- Needed: a spring element that keeps two L-shaped plastic seals pressed against the walls of a pump chamber.
- It lies in a slot 2.1 mm wide in the pump's vane. The two seals and the slot's floor enclose a space 11.25 mm deep and 12 mm long, with 1.6 mm radii in the seals' inner corners.
- The seals must be pushed apart endways and outward at the tip.
- They lose about 0.4 mm a year from each rubbing edge, and the push must last from one yearly service to the next.
- Always wet with river water.
- 30 a year, renewed with the seals.

Metal springs small enough for a 2.1 mm slot would be fiddly and would press at points. A flat piece of soft rubber presses along the whole seal.

The pad is larger than its space by 0.6 mm on every side: 12.45 × 13.2 mm, with 2.2 mm corners to match. That is about 10% squeeze, and after 0.4 mm of wear some of it is still left.

Rubber changes shape but hardly changes volume, so it needs somewhere to go. At 1.5 mm thick the pad fills about 240 mm³ of the 280 mm³ available and can bulge sideways in the slot without locking the seals.

EPDM suits constant water. The pad is laser cut from 40 Shore A sheet, which needs no die for thirty pieces.

The part in build123d (millimetres):

```python
"""Seal pad. It lies inside the two vane seals, and presses them apart and outward."""

from build123d import *

SEAT_D = 14
CHAMBER_R = 20
CHAMBER_L = 16
HUB_D = SEAT_D - 0.3
SEAL_T = 2
SEAL_CORNER = 1.6
SEAL_FROM = HUB_D / 2 - 0.1
PAD_T = 1.5
PAD_SQUEEZE = 0.6

with BuildPart() as pad:
    with BuildSketch():
        with Locations((SEAL_FROM - PAD_SQUEEZE, 0)):
            RectangleRounded(CHAMBER_R - SEAL_FROM - SEAL_T + 2 * PAD_SQUEEZE, CHAMBER_L - 2 * (SEAL_T - PAD_SQUEEZE), SEAL_CORNER + PAD_SQUEEZE, align=(Align.MIN, Align.CENTER))
    extrude(amount=PAD_T)

result = pad.part
```
